- Drives a robot's wrist-bend shaft from a small servo motor.
- Datum: motor mounting face, distances along its shaft.
- Motor shaft: 12 mm, 40 mm long, with a 4 × 4 mm key that stands 7.5 mm from the axis.
- Mating wheel: module 1, 42 teeth, 20° pressure angle, from 27 to 37 mm; centres 35 mm apart; ratio 1.5.
- A second wheel, 44 mm across, turns on the same centre as the first from 14 to 24 mm and must not be touched.
- The motor's mounting plate ends at 13 mm.
- Up to 6,000 rpm, both ways; 5 Nm peak; runs in grease.
- It must come off the shaft when the motor is replaced.
- Annual quantity: 60.

The ratio and centre distance fix 28 teeth of module 1. What remains is to reach the mating wheel past the other one. That wheel's tips come within 35 − 22 = 13 mm of the motor's axis, so the hub is 22 mm across and clears them by 2 mm. The 30 mm toothed end starts beyond them.

The teeth are 11 mm wide, half a millimetre more than the wheel at each end, which forgives small errors in position.

At 5 Nm the tooth force is 5 / 0.014 = 357 N, or about 100 MPa at the root over a 10 mm face. Hardened 42CrMo4 carries that with room for shocks. The blank is turned, the keyway broached and the teeth hobbed. An M4 set screw in the hub bears on the key and lets the pinion be pulled off. It must be 4 mm long: it then stands 0.5 mm out of the hub and clears the second wheel by 1.5 mm, while one of 6 mm would strike that wheel's teeth.

The model, in CadQuery:

```python
"""Axis 5 pinion, from the rear end of its hub, which stands 13.5 mm from the motor's mounting face."""

from math import acos, cos, pi, radians, sin, tan
import cadquery as cq

EDGE = 0.3
SHAFT = 12
KEY_WIDTH, KEY_HEIGHT, KEY_SUNK = 4, 4, 2.5  # a parallel key to DIN 6885, and how deep it lies in its shaft
MODULE, TEETH, BACKLASH = 1, 28, 0.06
WRIST_FACE = 10
WHEEL = 27
WRIST_PINION_HUB = 22
WRIST_PINION_FROM = 13.5
WRIST_PINION_SET = 4


def flank_points():
    """One flank of a 20 degree involute tooth, as (radius, half angle), from root to tip."""
    pitch = MODULE * TEETH / 2
    base, root, tip = pitch * cos(radians(20)), pitch - 1.25 * MODULE, pitch + MODULE
    involute = lambda r: tan(a := acos(min(base / r, 1))) - a
    half = (pi * MODULE / 2 - BACKLASH) / (2 * pitch) + involute(pitch)
    return [(r := root + (tip - root) * k / 5, half - involute(r)) for k in range(6)]


def tooth_gaps(start, end):
    """All that lies outside a spur gear's teeth; a tooth stands on +x."""
    flank, step = flank_points(), 2 * pi / TEETH
    flank.append((flank[-1][0] + 0.2, flank[-1][1] - 0.1 / flank[-1][0]))
    near = [(r * cos(a), r * sin(a)) for r, a in flank]
    far = [(r * cos(step - a), r * sin(step - a)) for r, a in flank]
    gap = (
        cq.Workplane("XY", origin=(0, 0, start))
        .moveTo(*near[0])
        .spline(near[1:], includeCurrent=True)
        .lineTo(*far[-1])
        .spline(far[-2::-1], includeCurrent=True)
        .close()
        .extrude(end - start)
        .val()
    )
    return cq.Workplane("XY").polarArray(0, 0, 360, TEETH).eachpoint(lambda loc: gap.moved(loc))


# From the pinion's rear end: where its teeth start, its length, and its set screw.
start = WHEEL - WRIST_PINION_FROM - 0.5
length = start + WRIST_FACE + 1
screw = 6.5

hub = (
    cq.Workplane("XY")
    .circle(WRIST_PINION_HUB / 2)
    .circle(SHAFT / 2)
    .extrude(start)
    .faces("<Z")
    .edges()
    .chamfer(EDGE)
)
rim = (
    cq.Workplane("XY", origin=(0, 0, start))
    .circle(MODULE * (TEETH + 2) / 2)
    .circle(SHAFT / 2)
    .extrude(length - start)
    .faces(">Z")
    .edges()
    .chamfer(EDGE)
    .faces("<Z")
    .edges(cq.selectors.RadiusNthSelector(-1))
    .chamfer(EDGE)
)

# A hub's keyway, on +x.
keyway = cq.Workplane("XY").box(
    SHAFT / 2 - KEY_SUNK + KEY_HEIGHT + 0.1, KEY_WIDTH, length, centered=(False, True, False)
)

set_screw = (
    cq.Workplane("YZ", origin=(WRIST_PINION_HUB / 2, 0, screw))
    .circle(WRIST_PINION_SET / 2)
    .extrude(-(WRIST_PINION_HUB / 2 - SHAFT / 2))
)

result = hub.union(rim).cut(keyway).cut(set_screw).cut(tooth_gaps(start, length))
```
